The two rockers and the arm base of a 55 kg rover each turn on a 20 mm steel shaft in a pair of ball bearings. This part keeps the inner rings apart.

- Bearings: 20 x 42 x 12 mm, sealed; the inner ring's outside is 27 mm.
- Housing: measured from one end, the bearings fill 0 to 12 and 32 to 44 mm. Between them a fixed shoulder with a 37 mm bore holds the outer rings apart.
- An M8 screw at the shaft's end clamps both inner rings and this part against the shaft's shoulder.
- Axial load: 540 N, the laden rover's whole weight if it lies on its side.
- It turns with the shaft and must not touch the seals or the outer rings.
- Three a year.

The length is the one size that matters. The housing's shoulder is 20 mm wide, so the spacer is 20 mm too. If it were shorter, the end screw would squeeze the balls sideways.

The outside is 26 mm, so it bears on the 27 mm inner rings and stays clear of the seals. The 20.2 mm bore slides over the shaft and leaves the bearings to do the centring. Lead-ins of 0.5 mm leave end faces of 25 mm outside diameter, or 170 mm². The end screw loads them most: fully tightened, an M8 pulls about 12 kN, or some 70 MPa. The rover's 540 N adds 3 MPa at most. 6061-T6 yields at about 240 MPa, so steel would only add weight.

It is turned from 6061-T6. At the usual ±0.2 mm on both, it could come out 0.4 mm shorter than the housing's shoulder, so each spacer is fitted to its own housing: turn it 20.5 mm long, measure that shoulder and face the spacer to the same width, or up to 0.03 mm over. From then on the two stay together. Both ends should be square to the bore, or they tilt the rings.

CAD program (CadQuery, mm):

```python
"""Cartridge spacer. z = 0 is its end that stands 12 mm into the housing."""

import cadquery as cq

BEARINGS = {6001: (12, 28, 8), 6804: (20, 32, 7), 6805: (25, 37, 7), 6004: (20, 42, 12)}  # ISO 15, sealed
EDGE = 0.5  # lead-in chamfer
CARTRIDGE_LENGTH = 44
CARTRIDGE_SPACER = CARTRIDGE_LENGTH - 2 * BEARINGS[6004][2]  # nominal; faced to its own housing's measured shoulder, +0.03/0

result = (
    cq.Workplane("XY")
    .circle(26 / 2)
    .extrude(CARTRIDGE_SPACER)
    .faces("<Z or >Z")
    .edges()
    .chamfer(EDGE)
    .faces(">Z")
    .workplane(origin=(0, 0, CARTRIDGE_SPACER))
    .hole(20.2)
)
```
